What turns at the front of a robot's wrist joint is this part: it takes torque from the reducer and hands it to the next link. Depths are from its outer face.

- Next link: a rim of bore Ø82, 10 mm deep, with sixteen countersunk M3 holes at 5 mm, whose screws carry a compound that locks them and seals their threads. A Ø3 dowel sits at radius 37.75. An O-ring of 1 mm cord lies in the rim's corner.
- Joint housing: its lip seal runs on Ø82 at 14 to 15 mm.
- Reducer: a Ø69.92 ring whose face lies at 12 mm, with sixteen M3 screws and, opposite the dowel, a Ø3 clocking pin on the same Ø62 circle, loose in the ring's Ø3.2 hole. The ring's outside must centre the joint.
- Middle: a grease seal Ø32 × 4 ending at 12 mm; a Ø16 cable tube pressed in from 2 to 8 mm; a bush with a 1 mm collar under the tube and a Ø14 barrel through the face.

Peak torque is 107 Nm, in dust and water. There are three per arm, so 1,800 a year.

Two rings of M3 threads and screws share a small disc, and a seal rubs on its edge. I choose 7075-T6 for strong threads and hard anodise it, so that the lip does not wear a track. It is turned from bar, then milled and drilled.

The outside is Ø81.94 for 17 mm: the first 10 mm fill the next link's rim, the rest carries the seal. A 1.4 mm chamfer gives the O-ring its room.

From the face, a recess 7.5 mm deep between Ø38 and Ø69 sinks the reducer's screw heads. It leaves a 6.5 mm wall for the radial threads and a web of 4.5 mm under the heads. Each reducer screw has to hold 107 / (0.031 × 16) = 216 N by friction.

At the back, a Ø70 pilot 5 mm deep centres the reducer's ring. The pin only clocks it. The hub steps from Ø32 to Ø16 to Ø14, so that seal and bush each stop on a shoulder, and the tube on the bush's collar.

CAD program (CadQuery, mm):

```python
"""Small output flange. Its outer face is at z = -67, and depths from it run towards +z."""

import cadquery as cq

LEAD = 0.5  # lead-in chamfer
CLEARANCE = {3: 3.4, 4: 4.5, 5: 5.5, 6: 6.6}
RIM_GAP = 1  # between a housing's mouth and the rim that turns before it
OUTPUT_SCREWS = 16
ROTOR_SEAL_W = 4  # the lip seal on the rotor's end

# A spigot in a rim, with a dowel in its face, an O-ring behind its chamfer and radial screws
spigot, play, bore, length = 82, 0.06, 69, 10
screw, count = 3, 16
pin, pin_length = 3, 8
cord = 1
chamfer = 1.4 * cord  # squeezes the O-ring by 18%
pin_at = (spigot + bore) / 4

tube = (16, 12)  # cable tube: outside, bore
rotor_seal = 32  # outside

face = 67  # from the origin to the output flange's face
spline = (70, 8.5, 62)  # circular spline: outside, thickness, screw circle
gear_screw = 3
recess = 7.5
web = 4.5
seal = (92, 4)  # outside, width
GEAR_PIN = 3
BUSH_LIP, BUSH_WALL = 1, 1  # keeps the harness off the edge of the output flange

z_mouth = -face + length + RIM_GAP
z_spline = -face + recess + web
z_seal = z_spline - ROTOR_SEAL_W
skirt = z_mouth + seal[1] + 2
hub_d = rotor_seal + 6

# Radii of the turned outline
r_lip = tube[1] / 2 + BUSH_WALL
r_tube = tube[0] / 2
r_seal = rotor_seal / 2
r_spline = spline[0] / 2
r_spigot = (spigot - play) / 2

output_flange_outline = [
    (r_lip + 0.3, -face),
    (r_spigot - chamfer, -face),
    (r_spigot, -face + chamfer),
    (r_spigot, skirt - 1),
    (r_spigot - 1, skirt),
    (r_spline + LEAD, skirt),
    (r_spline, skirt - LEAD),
    (r_spline, z_spline),
    (r_seal + LEAD, z_spline),
    (r_seal, z_spline - LEAD),
    (r_seal, z_seal),
    (r_tube + 0.3, z_seal),
    (r_tube, z_seal - 0.3),
    (r_tube, -face + BUSH_LIP),
    (r_lip, -face + BUSH_LIP),
    (r_lip, -face + 0.3),
]

piece = (
    cq.Workplane("XZ")
    .polyline(output_flange_outline)
    .close()
    .revolve(360, (0, 0, 0), (0, 1, 0))
)

# Recess round the hub
outer_face = cq.Workplane("XY", origin=(0, 0, -face))
piece = piece.cut(outer_face.circle(bore / 2).circle(hub_d / 2).extrude(recess))

# Radial screws of the coupling
radial_hole = (
    cq.Workplane("YZ", origin=(bore / 2 - 1, 0, -face + length / 2))
    .circle(screw / 2)
    .extrude((spigot - bore) / 2 + 2)
)
for i in range(count):
    piece = piece.cut(radial_hole.rotate((0, 0, 0), (0, 0, 1), 360 * (i + 0.5) / count))

# Dowel in the face: reamed, with the drill going 1 deeper
piece = piece.cut(outer_face.pushPoints([(pin_at, 0)]).circle(pin / 2).extrude(pin_length / 2))
piece = piece.cut(outer_face.pushPoints([(pin_at, 0)]).circle((pin - 0.2) / 2).extrude(pin_length / 2 + 1))

# Output screws and gear pin, through the web
web_face = cq.Workplane("XY", origin=(0, 0, -face + recess))
piece = piece.cut(
    web_face.polarArray(spline[2] / 2, 180 / OUTPUT_SCREWS, 360, OUTPUT_SCREWS)
    .circle(CLEARANCE[gear_screw] / 2)
    .extrude(web)
)
piece = piece.cut(web_face.pushPoints([(-spline[2] / 2, 0)]).circle(GEAR_PIN / 2).extrude(web))

result = piece
```
